Please design the cover over a robot's rail. It keeps spilled buffer off the ball guide and belt while the carriage runs beneath it. The rail stands in the aisle, so people will lean on it: allow 200 N anywhere.

Heights are from the stand's top, widths from the rail's middle. The cover is held only at its ends, by two end caps 200 mm wide and 96 mm high, with 1,788 mm between them. Two M6 screws through each cap, at ±66 mm and height 87, reach 14 mm into the cover. The carriage's plate passes out sideways at heights 61 to 69. On the plate stand four acetal gliders, 12 mm across, at ±66 mm; their tops are at 77. The carriage's sides rise outside ±102 mm and carry a column foot, whose underside is at 98. The carriage must keep running when someone leans on the cover above it.

Surfaces are wiped with 70% ethanol. Quantity: 60 a year.

A lid 1,788 mm long, held only at its ends, has to be stiff within the 21 mm between gliders and column foot. It is therefore a flat box beam, 144 mm wide and 18 mm deep, under a 200 mm top. Extrusion in 6063-T6 makes the box, top and screw ports in one section; it is then sawn, tapped and powder coated.

The section's second moment is about 72,000 mm⁴. Taken as clamped at both ends, the cover bends under its own 70 N by 70 x 1,788³ / (384 x 70,000 x 72,000) = 0.2 mm. A 200 N lean at mid-length adds 1.2 mm. The box's floor is at 78, 1 mm above the gliders, so with the carriage at mid-length a leaning person brings it down onto them and it slides there. The 12 mm webs that hold the M6 ports run exactly over the gliders.

The top has no opening. Liquid runs off over side skirts, which end at 72, 3 mm above the carriage's plate.

The part in FreeCAD (millimetres):

```python
"""Rail cover."""

import FreeCAD as App
import Part
from FreeCAD import Vector

RAIL_L = 1844
RAIL_W = 200
RAIL_H = 96
CAP_T = 28
RAIL_SLOT = (59, 72)
BED_L = RAIL_L - 2 * CAP_T
PORT_Y = 66
PORT_Z = (12, 87)
COVER_FLOOR = 78
COVER_WALL = 3
X = Vector(1, 0, 0)
SIDES = (-1, 1)
CORE = {3: 2.5, 4: 3.3, 5: 4.2, 6: 5, 8: 6.8}


def about(size, middle=0):
    return middle - size / 2, middle + size / 2


def bar(u, v, r=0):
    """A bar of the cover's length between the limits u in y and v in z."""
    box = Part.makeBox(BED_L, u[1] - u[0], v[1] - v[0], Vector(0, u[0], v[0]))
    if r:
        box = box.makeFillet(r, [e for e in box.Edges if e.BoundBox.XLength > BED_L / 2])
    return box


cover = bar(about(RAIL_W), (0, RAIL_H), 4)
cover = cover.cut(bar(about(RAIL_W - 8), (0, RAIL_H - COVER_WALL), 2))
cover = cover.cut(bar(about(RAIL_W), (0, RAIL_SLOT[1])))
cover = cover.fuse(bar(about(2 * PORT_Y + 12), (COVER_FLOOR, RAIL_H - 1), 2)).removeSplitter()

for s in SIDES:
    u = sorted((s * COVER_WALL / 2, s * (PORT_Y - 6)))
    cover = cover.cut(bar(u, (COVER_FLOOR + COVER_WALL, RAIL_H - COVER_WALL), 2))
    cover = cover.cut(Part.makeCylinder(CORE[6] / 2, BED_L, Vector(0, s * PORT_Y, PORT_Z[1]), X))
    # M6 ports, 20 deep from both ends; threads are plain
    for x, way in ((0, X), (BED_L, -X)):
        cover = cover.cut(Part.makeCylinder(6 / 2, 20, Vector(x, s * PORT_Y, PORT_Z[1]), way))

result = cover.removeSplitter()
Part.show(result)
```
